Below a drying chamber that runs at up to 265 °C, this piece keeps heat from the housing's floor; it lies against two stiffening hoops, 150 mm apart, whose undersides are 20 mm below the chamber, and must bridge the bare heater terminals in the gap between them. From the chamber's centreline and the lagging's front plane, the side lagging above it ends 270.9 mm to the left and 260.9 mm to the right, the rear lagging starts 366.4 mm back, and four feet with soles 40 mm wide and 34 mm long are centred at 175 mm to each side, 103 and 283 mm back. The feet are already on the chamber when the piece is fitted from below, the runners that carry the chamber lie 50.9 mm under the hoops, and 600 ovens a year take one each.

Two things decide the material: it must span the gap without sagging away from the hoops toward the runners, and nothing on it may conduct, since live terminals stand close above it. Rigid ceramic fibre board does both, bare, with no foil.

It is 40 mm thick. At 0.08 W/mK and 200 K across it, the loss is 0.08 × 0.532 × 0.366 × 200 ÷ 0.04 = 78 W. That leaves 10.9 mm to the runners, so the chamber can still slide in.

The board is 531.8 × 366.4 mm, off centre because the left side lagging is thicker than the right. It covers the lower edges of both, so neither corner is left open.

Each foot passes through a 48 × 42 mm window. That is the whole sole plus 4 mm all round, since the board has to go on over feet that are already fixed; the rest of each window is to be packed with fibre. The outline is sawn and the windows are routed with 8 mm corners, which needs no tooling at 600 a year.

The model, in OpenSCAD:

```openscad
// Bottom lagging.

$fn = 96;
eps = 0.01;

T_WALL = 3.42;
CHAMBER_WIDTH = 415;
CHAMBER_DEPTH = 370;
MOUTH_Y = 77;
WALL_X = CHAMBER_WIDTH / 2 + T_WALL;
CHAMBER_END = MOUTH_Y + CHAMBER_DEPTH;
RIB_WIDTH = 30;
RIB_HEIGHT = 20;
HOOP_YS = [175, 355];
FOOT_X = 175;
FOOT_WIDTH = 40;
FOOT_LENGTH = 34;
FOOT_BOLT = 20;
BEAM_YS = [for (y = HOOP_YS) y + RIB_WIDTH / 2 + FOOT_BOLT];
FEET = [for (y = BEAM_YS, side = [-1, 1]) [side * FOOT_X, y]];
WOOL = 40;
WOOL_RIGHT = 30;
WOOL_FRONT = 104;
WOOL_END = CHAMBER_END + T_WALL + RIB_HEIGHT;
WOOL_X = WALL_X + RIB_HEIGHT;
FOOT_WINDOW = [FOOT_WIDTH + 8, FOOT_LENGTH + 8];
FOOT_WINDOW_RADIUS = 8;
FOOT_WINDOWS = [for (p = FEET) [p.x, p.y - FOOT_BOLT + FOOT_LENGTH / 2 - WOOL_FRONT]];

module rounded_rectangle(size, radius) {
    offset(r = radius)
        square([size.x - 2 * radius, size.y - 2 * radius], center = true);
}

module board() {
    difference() {
        translate([-WOOL_X - WOOL, 0, 0])
            cube([2 * WOOL_X + WOOL + WOOL_RIGHT, WOOL_END - WOOL_FRONT, WOOL]);

        for (p = FOOT_WINDOWS)
            translate([p.x, p.y, -eps])
                linear_extrude(height = WOOL + 2 * eps)
                    rounded_rectangle(FOOT_WINDOW, FOOT_WINDOW_RADIUS);
    }
}

board();
```
